The flank of a ceiling-rail fire robot needs a cover over its electronics and running gear, from the belly sheet 3 mm above the underside to the top sheet at 406 mm, lapping over the end covers that begin 296 mm from the robot's middle. Behind it a control box reaches 180 mm from the middle plane between 90 and 216 mm height, and the robot may be 450 mm wide in all. It leaves openings for a five-cornered status light 52.4 x 27.1 mm at 224 mm height on the middle line, a service socket 8 mm wide below it, from 6 to 18 mm height and at least 3 mm behind the panel, and a stop button in a 29.4 mm collar, 58 mm to one side at 20 mm height; the material must not feed a fire, and 120 a year serve both sides.

Two panels a robot make 120 a year, too few for an injection mould of this size. The panel is vacuum-formed from PC-ABS V0 with a 3 mm wall, over a single milled tool. Turned half round, the same piece fits the other side. It is then routed to its outline and painted.

A flat sheet this large would drum and show every wave, so the panel is barrelled from top to bottom at 1,400 mm radius. It is widest, 189 mm from the middle, at 195 mm height. Above and below, bands lean inward to meet the narrower top and belly sheets. That shape also draws off the tool sideways without undercuts.

Inside, the panel is still 182 mm from the middle at the control box's lower edge, 2 mm clear of it.

The light has a closed opening. The button's 30 mm arch and the socket's 10 mm slot are open at the lower edge, so the router cuts them in the same pass as the outline.

CAD program (build123d, mm):

```python
"""Side panel."""

import functools
import math
from build123d import *

SEAM = 0.4
SHELL_TOP, BELLY_T = 406, 3
BARREL_Y, BARREL_Z, BARREL_R = 189, 195, 1400  # widest line of the side, and its radius
LOWER_LEAN, LOWER_EDGE = 0.34, [(0, 163.5), (90, 161), (220, 155.5), (430, 147)]  # band under the crease: x, y at z = 0
UPPER_LEAN, UPPER_EDGE = 0.31, [(0, 155.5), (90, 155), (220, 152), (430, 143)]  # band over the barrel: x, y at the top
TOP_X, SHOULDER_X, SHOULDER_Z, SHOULDER_FALL = 251, 288, 333, 0.2
PANEL_EDGE = [(313, BELLY_T + SEAM), (337, 105), (381, 211), (397, 275), (382, SHOULDER_Z - (382 - SHOULDER_X) * SHOULDER_FALL), (SHOULDER_X, SHOULDER_Z), (TOP_X, SHELL_TOP)]
PANEL_T = 3
END_X = 296
LIGHT_Z, LIGHT_OUTLINE = 224, [(-30, 12), (30, 12), (16, -6), (0, -16), (-16, -6)]
STOP_X, STOP_Z, STOP_NOTCH = 58, 20, 30  # arch for the stop button
PORT_NOTCH, PORT_TOP = 10, 19  # slot for the service socket


def outline(points, inset=0):
    with BuildSketch() as sketch:
        turning = sum(a[0] * b[1] - a[1] * b[0] for a, b in zip(points, points[1:] + points[:1]))
        Polygon(*(points if turning > 0 else points[::-1]), align=None)
        if inset:
            offset(amount=-inset, kind=Kind.INTERSECTION)
    return sketch.sketch


def leaning_band(edge, z, lean, wall):
    """A prism on the plan curve edge at height z, whose flank leans by lean a millimetre of height."""
    inset = wall * math.hypot(1, lean)
    curve = [(-x, y - inset) for x, y in edge[:0:-1]] + [(x, y - inset) for x, y in edge]
    with BuildPart() as band:
        with BuildSketch(Plane.XY.offset(z)):
            with BuildLine():
                Spline(*curve)
                Polyline(curve[-1], (curve[-1][0], -200), (curve[0][0], -200), curve[0])
            make_face()
        extrude(amount=500, dir=(0, lean, 1), both=True)
    return band.part


@functools.cache
def flank(wall=0, draft=0):
    """All that lies between the middle plane and the +y side of the shell, set in by wall. With draft its barrel tapers toward +x, and is true to size at END_X."""
    slope = math.tan(math.radians(draft))
    with BuildPart() as side:
        with BuildSketch(Plane.YZ.offset(-425)):
            with Locations(Location((BARREL_Y - BARREL_R + slope * (END_X + 425), BARREL_Z), 180)):
                Circle(BARREL_R - wall)
            with Locations((-10, -60)):
                Rectangle(BARREL_Y + 60, SHELL_TOP + 120, align=Align.MIN, mode=Mode.INTERSECT)
        extrude(amount=850, dir=(1, -slope, 0))
        split(bisect_by=Plane.XZ, keep=Keep.BOTTOM)
        add(leaning_band(LOWER_EDGE, 0, LOWER_LEAN, wall), mode=Mode.INTERSECT)
        add(leaning_band(UPPER_EDGE, SHELL_TOP, -UPPER_LEAN, wall), mode=Mode.INTERSECT)
    return side.part


def panel_outline():
    with BuildSketch() as side:
        add(outline(PANEL_EDGE + [(-x, z) for x, z in PANEL_EDGE[::-1]]))
        fillet([v for v in side.vertices() if round(abs(v.X)) == SHOULDER_X], 6)
    return side.sketch


def panel_cutouts():
    with BuildSketch() as cuts:
        with Locations((-STOP_X, 0)):
            SlotCenterToCenter(2 * STOP_Z, STOP_NOTCH, rotation=90)
        SlotOverall(2 * PORT_TOP, PORT_NOTCH, rotation=90)
        with Locations((0, LIGHT_Z)):
            add(light_outline())
    return cuts.sketch


def light_outline(inset=0):
    with BuildSketch() as light:
        add(outline(LIGHT_OUTLINE, inset))
        fillet(light.vertices(), 3.5 - inset)
    return light.sketch


with BuildPart() as panel:
    add(flank())
    add(flank(PANEL_T), mode=Mode.SUBTRACT)
    extrude(Plane.XZ * panel_outline(), amount=BARREL_Y + 10, both=True, mode=Mode.INTERSECT)
    extrude(Plane.XZ * panel_cutouts(), amount=BARREL_Y + 10, both=True, mode=Mode.SUBTRACT)

result = panel.part
```
